A planetary reducer needs its fixed internal gear. The seat face is zero.

Three planets of 36 teeth, module 1.5, 20°, 30.8 wide, run from 1.1 to 31.9 on a 40.5 mm radius round an 18-tooth sun. Each presses on the ring with 1.73 kN; together they react 350 N m, in both directions.

The housing has a 164 mm bore, eight M6 threads on a 152 circle, first at 22.5°, and a 6 mm dowel 76 mm above the axis, standing 9 out. The screws are M6 x 45 and enter the housing by 12 mm. The next housing's spigot begins at 45, and the screw heads must stay clear of it.

After the ring is in place, the complete carrier, 130 mm in diameter, slides in through it. The gears run in grease. We can broach but not grind teeth. 120 a year.

The tooth count follows from the set: 18 + 2 × 36 = 90, a pitch diameter of 135 mm.

An internal flank wraps round the planet's, so contact stress stays low, about 430 MPa as an estimate. Quenched and tempered 42CrMo4 carries that as supplied. The ring is turned and its teeth are broached, with no hardening afterwards to distort a thin ring we could not grind.

The teeth reach only 0.85 of the module inside the pitch circle, which clears the planets' root fillets. Their tips lie at 132.4 mm, and the 130 mm carrier passes through.

The width is 33 mm, 1.1 more than the planets need at each end. With 6 mm heads the screws end at 39, clear of the spigot at 45.

The outside is 163.92 mm for a close fit in the bore. The M6 holes leave 3.3 mm of steel behind the tooth roots. Friction under the screws holds the torque, and the dowel hole fixes the angle.

CAD program (build123d, mm):

```python
"""Ring gear."""

import math
from build123d import *

PLAY = 0.08  # of a pilot, taken off the spigot
EDGE, LEAD_IN = 0.5, 1
CLEAR = {4: 4.5, 5: 5.5, 6: 6.6, 8: 9, 10: 11, 12: 13.5}
DOWEL_SLIP = 6.2
MODULE = 1.5
SUN_TEETH = 18
PLANET_TEETH = 36
BACKLASH = 0.04
RING_TEETH = SUN_TEETH + 2 * PLANET_TEETH
GEAR_W = 33
RING_D = 164
RING_CIRCLE = 152
RING_COUNT = 8
RING_DOWEL = (0, 76)


def half_section(*corners):
    """The half section of a turned piece. A corner is (diameter, z) or (diameter, z, chamfer)."""
    with BuildSketch(Plane.XZ) as section:
        Polygon(*[(d / 2, z) for d, z, *_ in corners], align=None)
        for d, z, size in [corner for corner in corners if len(corner) == 3]:
            chamfer(vertices().sort_by_distance((d / 2, z, 0))[0], size)
    return section.sketch


def circle_points(d, count, start=0):
    return [polar(d / 2, start + 360 * k / count) for k in range(count)]


def polar(r, angle):
    return r * math.cos(math.radians(angle)), r * math.sin(math.radians(angle))


def gear_outline(teeth, tip=1.0, root=1.25, thin=BACKLASH):
    """Involute teeth of 20 degrees, one of them on +x; tip and root are in modules from the pitch circle."""
    pitch_r = MODULE * teeth / 2
    base_r, tip_r, root_r = pitch_r * math.cos(math.radians(20)), pitch_r + tip * MODULE, pitch_r - root * MODULE
    involute = lambda r: math.sqrt(max((r / base_r) ** 2 - 1, 0)) - math.acos(min(base_r / r, 1))
    half = lambda r: math.degrees((math.pi * MODULE / 2 - thin) / (2 * pitch_r) + involute(pitch_r) - involute(r))
    low = max(base_r, root_r)
    radii = [low + (tip_r - low) * k / 4 for k in range(5)]
    with BuildSketch() as outline:
        with BuildLine():
            for middle in [360 * k / teeth for k in range(teeth)]:
                for side in (-1, 1):
                    Spline(*[polar(r, middle + side * half(r)) for r in radii])
                    if root_r < low:
                        Line(polar(root_r, middle + side * half(low)), polar(low, middle + side * half(low)))
                ThreePointArc(*[polar(tip_r, middle + side * half(tip_r)) for side in (-1, 0, 1)])
                ThreePointArc(*[polar(root_r, middle + a) for a in (half(low), 180 / teeth, 360 / teeth - half(low))])
        make_face()
    return outline.sketch


RING_POINTS = circle_points(RING_CIRCLE, RING_COUNT, 180 / RING_COUNT)


def ring_teeth():
    """The room inside the ring gear; one of the ring's teeth lies on +x. They are shortened to clear the planets' root fillets."""
    return Rot(0, 0, 180 / RING_TEETH) * gear_outline(RING_TEETH, tip=1.25, root=0.85, thin=-BACKLASH)


with BuildPart() as ring:
    revolve(half_section((0, 0), (RING_D - PLAY, 0, LEAD_IN), (RING_D - PLAY, GEAR_W, EDGE), (0, GEAR_W)))
    extrude(ring_teeth(), GEAR_W, dir=(0, 0, 1), mode=Mode.SUBTRACT)
    with Locations(*RING_POINTS):
        Hole(CLEAR[6] / 2)
    with Locations(RING_DOWEL):
        Hole(DOWEL_SLIP / 2)

result = ring.part
```
